This is the fixed body of an oven door hinge, and every moving piece runs in it. Positions are in mm behind / above the hinge axis.
- Hinge pin at 0/0: 5.8 mm, stepped to 4.8 mm in the far wall; 2.2 kN.
- Slider pins, 5.3 and 4.3 mm, 130 apart, 5.5 above. The front one runs from 81.5 to 102.4 and stops there at the front with 1.7 kN. Elsewhere 0.8 spare.
- Friction shoes need flat walls 19 apart.
- Roller axle, 3.8 mm: 27 to 32 / 9.7. Its carrier has a lug, 2.8 wide, that runs in the top from 34.5 to 40.7.
- Closing spring, 8.8 mm outside, 185 N, ends at 68.5/11.8 round a 3.5 mm rod.
- Main spring, 510 N, presses forward at 243/5.5 round a 2 x 8.5 mm rod, with a 2.5 mm seat plate in front.
- Arm and rivet heads, 9.8 wide, pass the top; the arm stops at 26/17.
- M4 thread-forming screws at 47 and 161 / 4.5, from either side; sliding heads stand out 1.2.
- Room: 30 wide, 30 high.
- 130 °C; 500,000 a year.

Nearly all the interfaces lie on two parallel walls and a top, so one folded U holds them in line without joints. I make it from 1.5 mm S355 strip in a progressive die, zinc plated. The 1.2 mm inside bends call for the cold-forming grade.

At the open stop the pin bears on both walls with 1700 / (2 × 1.5 × 5.3) = 107 MPa, so 1.5 mm is enough. The rear flap would not carry 510 N by itself. The walls therefore end 4 mm short of the channel's end, and the seat plate rests on them, with the flap behind it.

A tongue folded down from the top seats the closing spring and guides its rod through a 3.8 mm hole. Pads and a boss stand 1.5 mm proud, so the oven panel clears the sliding heads. The front and axle slots lie in sunk ovals, which lower their pins' heads. The walls mirror each other, except for the smaller far pivot hole, so the panel can be on either side.

The model, in FreeCAD:

```python
"""Channel. x runs back and z up; the hinge axis, the brief's datum, is at x = 2, z = 6. The near wall is at -y."""

import FreeCAD as App
import Part
from FreeCAD import Vector
from math import acos, atan2, cos, degrees, dist, pi, radians, sin, sqrt, tan

T, BEND_R = 1.5, 1.2
LENGTH, WIDTH, HEIGHT = 245, 22, 24
SEAT_T = 2.5  # the plate between the ends of the walls and the rear flap
WALL_END = LENGTH - T - SEAT_T
STEP_X, STEP_Z = 120, 3
PIVOT, EAR_R = (2, 6), 6
PIVOT_D, PIVOT_TAIL_D = 6, 5
ARM_SLOT_L, ARM_SLOT_W, ARM_SLOT_R = 28, 10.4, 2  # passes the heads of the crank rivet
LUG_SLOT_X, LUG_SLOT_W = (34, 44.5), 3.2
TOP_HOLES = [(49, 6), (229.5, 6.5)]  # x, diameter
WINDOW_X, WINDOW_W = 59.5, 12  # a punch's width each side of the tongue
TONGUE_X, TONGUE_W = 70.5, 9
TONGUE_Z, TONGUE_HOLE_D = 13.5, 3.8
OPENING_X, OPENING_W = (134, 198.5), 7
CROSS_SLITS_X, CROSS_SLIT_L, CROSS_SLIT_W = (146.5, OPENING_X[1]), 13.5, 3
RELIEF_X, RELIEF_ANGLE = (21.5, 42.5), 55  # a slit in the lower part of each bend
SCREW_Z, SCREW_D, SCREWS_X = 10.5, 3.6, (49, 163)  # core holes for thread-rolling screws DIN 7500 M4 x 6 or M4 x 8, through the oven's panel of 0.8 or more
UPPER_X, UPPER_Z, UPPER_D = (13, 69), 17.8, 3.2  # kept clear of the bend
WALL_HOLES = [*[(x, UPPER_Z, UPPER_D) for x in UPPER_X], *[(x, SCREW_Z, SCREW_D) for x in SCREWS_X], (199, 14.5, 6)]
PAD_H, BOSS_D = 1.5, 8  # the mounting face, clear of all heads that slide
PADS = [(13.5, 12.6, 14, 2, 0.9), (28, 5, 22, 2, 0.9), (58.5, 8.8, 28, 10.4, 2)]
SLIDE_Z, FRONT_PIN_D, REAR_PIN_D, PIN_PITCH = 11.5, 5.5, 4.5, 130
SLIDE_OVAL_W, SLIDE_OVAL_H = 10, 1
SLOT_SPARE = 0.8  # at every end of the slider's slots but the open stop, so that the main spring still pulls on the shut door
AXLE_X, AXLE_TRAVEL = 29, 5
AXLE_Z, AXLE_D, AXLE_OVAL_W, AXLE_OVAL_H = 15.7, 4, 7, 0.6  # slot and oval kept small and clear of the bend
PLAY = 0.2
LEAN = 24  # the arm's forward lean in degrees, with the door ajar on the roller
LEAN_SHUT, LEAN_OPEN = -3, 86  # the shut stop lies past upright, so the arm still pulls the door onto the gasket
CRANK_R = 15.5
CRANK_ANGLE = 29
LINK_L = 88.5
ROD_T = 2
ROD_W = 8.5
ROD_SLOT = (ROD_T + 0.5, ROD_W + 0.4, 0.6)  # in the flap, as in the seat plate
PUSH_Z = 17.8  # above the axle, about midway down the tongue

# Drawing planes, named after the axes along which a sketch's x and y run
XY = App.Rotation()
XZ = App.Rotation(Vector(1, 0, 0), 90)  # normal to -y
YZ = App.Rotation(Vector(1, 1, 1), 120)  # normal to +x


def polar(r, angle, about=(0, 0)):
    return about[0] + r * cos(radians(angle)), about[1] + r * sin(radians(angle))


def on_arm(point, lean=LEAN):
    return polar(dist(point, (0, 0)), degrees(atan2(point[1], point[0])) + lean, PIVOT)


def front_pin_x(lean):
    x, z = on_arm(CRANK, lean)
    return x + sqrt(LINK_L**2 - (z - SLIDE_Z) ** 2)


def belt(circles):
    """Corners (x, y, radius) of a line drawn anticlockwise round circles (x, y, r); a negative r is a hollow."""
    normals = [atan2(b[1] - a[1], b[0] - a[0]) - acos((a[2] - b[2]) / dist(a[:2], b[:2])) for a, b in zip(circles, circles[1:] + circles[:1])]
    corners = []
    for (x, y, r), start, end in zip(circles, normals[-1:] + normals, normals):
        sweep = (end - start) % (2 * pi) - 2 * pi * (r < 0)
        count = 2 if r and abs(sweep) > 2 else 1
        corners += [(*polar(r / cos(sweep / count / 2), degrees(start + sweep * (i + 0.5) / count), (x, y)), abs(r)) for i in range(count)]
    return corners


def outline(corners, origin, plane):
    """The closed wire through corners (x, y, radius), drawn on the plane through origin."""
    place = App.Placement(origin, plane)
    points, edges = [Vector(x, y, 0) for x, y, _ in corners], []
    first = end = None

    def line_to(point):
        if (point - end).Length > 1e-5:
            edges.append(Part.LineSegment(place.multVec(end), place.multVec(point)).toShape())

    for before, at, after, (*_, r) in zip(points[-1:] + points, points, points[1:] + points[:1], corners):
        back, on = (before - at).normalize(), (after - at).normalize()
        half = back.getAngle(on) / 2
        reach = r / tan(half) if r else 0
        start = at + back * reach
        if end is None:
            first = start
        else:
            line_to(start)
        end = at + on * reach
        if r:
            middle = at + (back + on).normalize() * (r / sin(half) - r)
            edges.append(Part.Arc(place.multVec(start), place.multVec(middle), place.multVec(end)).toShape())
    line_to(first)
    return Part.Wire(edges)


def prism(corners, origin, plane, depth):
    """The solid that an outline sweeps along the normal of its plane."""
    return Part.Face(outline(corners, origin, plane)).extrude(plane.multVec(Vector(0, 0, depth)))


def rectangle(length, width, r):
    """Corners of a rounded rectangle about the origin."""
    return [(i * length / 2, j * width / 2, r) for i, j in ((1, 1), (-1, 1), (-1, -1), (1, -1))]


def u_section(width, depth, t, r):
    """Corners of a U whose back lies outside on y = 0 and whose legs point to -y."""
    w = width / 2
    return [(w, -depth, 0), (w, 0, r + t), (-w, 0, r + t), (-w, -depth, 0), (t - w, -depth, 0), (t - w, -t, r), (w - t, -t, r), (w - t, -depth, 0)]


def l_section(way, down, t, r):
    """Corners of a bend that starts at x = 0 under y = 0, runs toward +x (way 1) or -x (way -1), and turns down."""
    return [(0, 0, 0), (0, -t, 0), (way * r, -t, r), (way * r, -down, 0), (way * (r + t), -down, 0), (way * (r + t), 0, r + t)]


CRANK = polar(CRANK_R, CRANK_ANGLE)
AXLE_RUN = (AXLE_X, AXLE_X + AXLE_TRAVEL)
FRONT_RUN = (front_pin_x(LEAN_OPEN), front_pin_x(LEAN_SHUT) + SLOT_SPARE)
AXLE_SLOT = (sum(AXLE_RUN) / 2, AXLE_Z, AXLE_TRAVEL - PLAY, AXLE_D)
FRONT_SLOT = (sum(FRONT_RUN) / 2, SLIDE_Z, FRONT_RUN[1] - FRONT_RUN[0] - PLAY, FRONT_PIN_D)
REAR_SLOT = (FRONT_SLOT[0] + PIN_PITCH - SLOT_SPARE / 2, SLIDE_Z, FRONT_SLOT[2] + SLOT_SPARE, REAR_PIN_D)
WALL_SLOTS = [AXLE_SLOT, FRONT_SLOT, REAR_SLOT]
EMBOSSES = [*[(*pad, PAD_H) for pad in PADS], (SCREWS_X[1], SCREW_Z, BOSS_D, BOSS_D, BOSS_D / 2, PAD_H),
            *[(x, z, run + w, w, w / 2, -h) for (x, z, run, _), w, h in ((AXLE_SLOT, AXLE_OVAL_W, AXLE_OVAL_H), (FRONT_SLOT, SLIDE_OVAL_W, SLIDE_OVAL_H))]]
BEND = BEND_R + T
FLAP_ROOT, FLAP_W, FLAP_TOP = LENGTH - BEND, WIDTH - 2 * BEND, HEIGHT - BEND - 0.5
TONGUE_ROOT = TONGUE_X + BEND
WALL = belt([(0, HEIGHT, 0), (-2, 13.5, -2), (*PIVOT, EAR_R), (12, -2, -4), (18, 2, 2), (STEP_X - 3, 3, 3), (STEP_X + 3, STEP_Z - 3, -3),
             (WALL_END - 1, STEP_Z + 1, 1), (WALL_END, HEIGHT, 0)])

# The near half
channel = prism(u_section(WIDTH, HEIGHT, T, BEND_R), Vector(PIVOT[0] - EAR_R, 0, HEIGHT), YZ, LENGTH + EAR_R)
channel = channel.common(prism(WALL, Vector(0, 0, 0), XZ, WIDTH))

# Embosses of the near wall, with 45 degree flanks
for x, z, length, height, r, rise in EMBOSSES:
    h = abs(rise)
    bump, dent = [
        Part.makeLoft(
            [
                outline(rectangle(length + 2 * h, height + 2 * h, r + h), Vector(x, depth - WIDTH / 2, z), XZ),
                outline(rectangle(length, height, r), Vector(x, depth - WIDTH / 2 - rise, z), XZ),
            ],
            True,
            True,
        )
        for depth in (T * (rise < 0), T * (rise > 0))
    ]
    channel = channel.fuse(bump).cut(dent)

# Relief slit above the axle's oval
channel = channel.cut(
    prism(
        [(0, 0, 0), (*polar(2 * BEND, 180 - RELIEF_ANGLE), 0), (-2 * BEND, 0, 0)],
        Vector(RELIEF_X[0], BEND - WIDTH / 2, HEIGHT - BEND),
        YZ,
        RELIEF_X[1] - RELIEF_X[0],
    )
)

# The far wall mirrors the near one
channel = channel.fuse(channel.mirror(Vector(0, 0, 0), Vector(0, 1, 0))).removeSplitter()

# Rear flap, which the main spring presses onto the seat
channel = channel.fuse(Part.makeBox(FLAP_ROOT - WALL_END, FLAP_W, T, Vector(WALL_END, -FLAP_W / 2, HEIGHT - T)))
channel = channel.fuse(prism(l_section(1, HEIGHT - FLAP_TOP, T, BEND_R), Vector(FLAP_ROOT, FLAP_W / 2, HEIGHT), XZ, FLAP_W))
flap = prism(rectangle(WIDTH, FLAP_TOP - STEP_Z, 1), Vector(LENGTH - T, 0, (STEP_Z + FLAP_TOP) / 2), YZ, T)
rod_slot = prism(rectangle(*ROD_SLOT), Vector(LENGTH - T, 0, SLIDE_Z), YZ, T)
channel = channel.fuse(flap.cut(rod_slot))

# Openings of the top
for (start, end), width, r in (
    ((-ARM_SLOT_L, ARM_SLOT_L), ARM_SLOT_W, ARM_SLOT_R),
    (LUG_SLOT_X, LUG_SLOT_W, 1),
    ((WINDOW_X, TONGUE_ROOT), WINDOW_W, 0.7),
    (OPENING_X, OPENING_W, 1),
):
    channel = channel.cut(prism(rectangle(end - start, width, r), Vector((start + end) / 2, 0, HEIGHT), XY, -T))
for x in CROSS_SLITS_X:
    channel = channel.cut(prism(rectangle(CROSS_SLIT_W, CROSS_SLIT_L, CROSS_SLIT_W / 2), Vector(x, 0, HEIGHT), XY, -T))
for x, d in TOP_HOLES:
    channel = channel.cut(Part.makeCylinder(d / 2, T, Vector(x, 0, HEIGHT - T)))

# Tongue, which seats the closing spring and guides the push rod
channel = channel.fuse(prism(l_section(-1, BEND + 1, T, BEND_R), Vector(TONGUE_ROOT, TONGUE_W / 2, HEIGHT), XZ, TONGUE_W))
tongue = prism(
    [(-TONGUE_W / 2, TONGUE_Z, 1), (TONGUE_W / 2, TONGUE_Z, 1), (TONGUE_W / 2, HEIGHT - BEND, 0), (-TONGUE_W / 2, HEIGHT - BEND, 0)],
    Vector(TONGUE_X, 0, 0),
    YZ,
    T,
)
channel = channel.fuse(tongue.cut(Part.makeCylinder(TONGUE_HOLE_D / 2, T, Vector(TONGUE_X, 0, PUSH_Z), Vector(1, 0, 0))))

# Holes and slots of both walls
for side, pivot_d in ((1, PIVOT_D), (-1, PIVOT_TAIL_D)):
    y = -side * WIDTH / 2
    for x, z, d in [*WALL_HOLES, (*PIVOT, pivot_d)]:
        channel = channel.cut(Part.makeCylinder(d / 2, 2 * BEND, Vector(x, y - BEND, z), Vector(0, 1, 0)))
    for x, z, run, width in WALL_SLOTS:
        channel = channel.cut(prism(rectangle(run + width, width, width / 2), Vector(x, y + BEND, z), XZ, 2 * BEND))

result = channel.removeSplitter()
Part.show(result)
```
